Upright posts carry a vehicle's deck. Each is bolted to the chassis's flat end plate, but must stand 12 mm clear of it. This part fills that gap.

Measured from the middle between the two bolts:
- the M6 bolts are 16 mm apart, one above the other, and pass through post and end plate in 6.6 mm holes;
- the post is 20 mm square and its foot is 19 mm below;
- the end plate's top edge is 21 mm above;
- to each side 40 mm is free.

The post pushes or pulls along its length with up to 1.2 kN, its axis 22 mm from the end plate. The joint must not rock. It is in the open, in rain and mud. The yearly need is 100.

The post's force acts 22 mm off the end plate, so it tries to rock the joint with 1.2 × 22 = 26 N m. Two loose spacers on the bolts would resist this only over their own small faces. A single block bears on the plate over its whole height.

It is 32 × 36 × 12 mm. The 36 mm height reaches 10 mm beyond each bolt, which gives the bolts a longer lever against rocking, and still stays inside the post's foot and the plate's top edge. The width goes 6 mm past the post on each side and spreads the clamping on the end plate.

The outline is laser cut from 12 mm 6061-T6 plate, so the plate's thickness sets the gap without machining. The 6.6 mm holes, narrower than the plate is thick, are drilled. Corners are rounded to 3 mm, and the block is tumbled and anodised for the weather.

The part in build123d (millimetres):

```python
"""Post block. The origin is midway between the bolts, on the end plate's face; y is up, and z points out to the post."""

from typing import NamedTuple
from build123d import *

POST_ZS = (396, 412)
BLOCK = (32, 36, 12)
PITCH = {2.5: 0.45, 3: 0.5, 4: 0.7, 5: 0.8, 6: 1, 8: 1.25, 12: 1.75}
CLEAR = {2.5: 2.9, 3: 3.4, 4: 4.5, 5: 5.5, 6: 6.6, 8: 8.5, 12: 13}
X, Y, Z = Vector(1, 0, 0), Vector(0, 1, 0), Vector(0, 0, 1)


def frame(origin, z=Z, x=None):
    """A place whose z axis, and if given x axis, point these ways."""
    z = Vector(z)
    return Plane(Vector(origin), x_dir=x or (X if abs(z.X) < 0.5 else Y), z_dir=z).location


def section(points):
    """Half the section of a round piece, from (radius, z) points."""
    return Face(Wire.make_polygon([(r, 0, z) for r, z in points]))


class Drill(NamedTuple):
    """A drilled hole, which enters at place against its z. kind: through, blind, tapped (blind), threaded (through) or reamed (blind)."""
    place: Location
    d: float
    depth: float
    kind: str = "through"
    sink: float = 0
    fine: float = 0  # the pitch, if it is not coarse

    @property
    def pitch(self):
        return self.fine or PITCH[self.d]

    @property
    def core(self):
        return round(self.d - self.pitch, 1) if self.kind in ("tapped", "threaded") else self.d

    @property
    def core_depth(self):
        return self.depth + 3 * self.pitch if self.kind == "tapped" else self.depth


def drills(places, d, depth, kind="through", sink=0):
    return [Drill(p, d, depth, kind, sink) for p in places]


def cut(holes):
    """Takes the holes out of the piece that is being built."""
    tools = []
    for h in holes:
        mouth = [(h.sink / 2 + 0.2, 0.2), (h.d / 2, (h.d - h.sink) / 2)] if h.sink else [(h.d / 2, 0.2)]
        pilot = [(h.core / 2, -h.depth), (h.core / 2, -h.core_depth)] if h.kind == "tapped" else []
        point = 0 if h.kind in ("through", "threaded") else 0.3 * h.core
        outline = [(0, 0.2), *mouth, (h.d / 2, -h.depth), *pilot, (0, -h.core_depth - point)]
        tools.append(Solid.revolve(section(outline), 360, Axis.Z).moved(h.place))
    add(tools, mode=Mode.SUBTRACT)


def block_holes():
    return drills([frame((0, z - sum(POST_ZS) / 2, BLOCK[2])) for z in POST_ZS], CLEAR[6], BLOCK[2])


size = BLOCK[:2]
t = BLOCK[2]
holes = block_holes()
middle = (0, 0)
radius = 3

with BuildPart() as part:
    with BuildSketch() as outline:
        with Locations(middle):
            Rectangle(*size)
        if radius:
            fillet(outline.vertices(), radius)
    extrude(amount=t)
    cut([h if isinstance(h, Drill) else Drill(frame((h[0], h[1], t)), h[2], t) for h in holes])

result = part.part
```
